Design the port side of an ROV's open frame. It joins the decks and stands on the ship's cradle. Measure from its lower bow corner.

- Top deck, 20 mm thick, mid-plane 480 mm up: M8 edge threads from 35 mm aft, seven at 255 mm pitch.
- Lower deck, 20 mm thick, mid-plane 38 mm up: five M8 threads from 670 mm at 220 mm pitch. A brace at the same height has two, at 555 and 620 mm.
- A thruster's 200 mm jet crosses the plate at 60° to the keel, centred 630 mm aft and 335 mm up.
- A 244 mm pod cap must come out sideways, centred 1,074 mm aft and 189 mm up.

The cradle bears along the whole lower edge with 5.9 kN on landing. Allow a 2 kN sideways knock anywhere. Keep within 1,800 × 600 mm. Sea water; twelve a year.

The jet and the pod cap both need large openings, and everything else is flat. So this is one 20 mm aluminium plate, 1,600 × 500 mm, laser cut and then drilled.

The front window, 755 × 370 mm, lets the slanting jet through: it spans 515 to 745 mm aft and reaches 435 mm up, exactly the window's top edge. The rear window, 600 × 370 mm, clears the pod cap by 2 mm at the post and at the lower rail. Together the windows take out 27 kg and leave about 16 kg.

Rails 65 mm high carry the screw rows. The posts are 105, 90 and 50 mm wide. A 2 kN knock at the unbacked lower bow corner gives the front post at most 2,000 × 435 / 7,000 = 124 MPa. Landing load is trivial: 5,900 N over 4,900 mm² of post.

Twelve holes are plain 9 mm, and the two for the brace are countersunk outside. Corners have a 25 mm radius.

The part in OpenSCAD (millimetres):

```openscad
// Port side plate.

$fn = 96;

LENGTH = 1600;
PLATE = 20;
KEEL = 474;
SIDE_HEIGHT = 500;
SIDE_CORNER = 25;
SIDE_WINDOWS = [[105, 860], [950, 1550]];
SIDE_RAIL = 65;
LOW = KEEL + 28;
TOP = KEEL + 470;
TOP_SCREWS = [for (k = [0:6]) 35 + 255 * k];
LOW_SCREWS = [for (k = [0:4]) 670 + 220 * k];
BRACE_SCREWS = [555, 620];
SCREW = 8;
CLEAR = 9;
eps = 0.2;

module rounded_rectangle(size, radius) {
    offset(r = radius) offset(delta = -radius) square(size);
}

// Holes down from each place, right through.
module drilled(places, d, depth) {
    for (p = places)
        translate([p[0], p[1], p[2] - depth - eps])
            cylinder(d = d, h = depth + 2 * eps);
}

module countersunk(places, size, clear, depth) {
    d = 2.24 * size + 0.4;
    for (p = places)
        translate(p)
            rotate_extrude()
                polygon([
                    [0, eps],
                    [0, -depth - eps],
                    [clear / 2, -depth - eps],
                    [clear / 2, (clear - d) / 2],
                    [d / 2 + eps, eps]
                ]);
}

// Rounded openings, each [x0, x1, y0, y1].
module openings(boxes, radius) {
    for (b = boxes)
        translate([b[0], b[2]])
            rounded_rectangle([b[1] - b[0], b[3] - b[2]], radius);
}

top_y = TOP + PLATE / 2 - KEEL;
low_y = LOW + PLATE / 2 - KEEL;
rows = concat(
    [for (x = TOP_SCREWS) [x, top_y, PLATE]],
    [for (x = LOW_SCREWS) [x, low_y, PLATE]]
);

difference() {
    linear_extrude(height = PLATE)
        difference() {
            rounded_rectangle([LENGTH, SIDE_HEIGHT], SIDE_CORNER);
            openings([for (w = SIDE_WINDOWS) [w[0], w[1], SIDE_RAIL, SIDE_HEIGHT - SIDE_RAIL]], SIDE_CORNER);
        }
    drilled(rows, CLEAR, PLATE);
    countersunk([for (x = BRACE_SCREWS) [x, low_y, PLATE]], SCREW, CLEAR, PLATE);
}
```
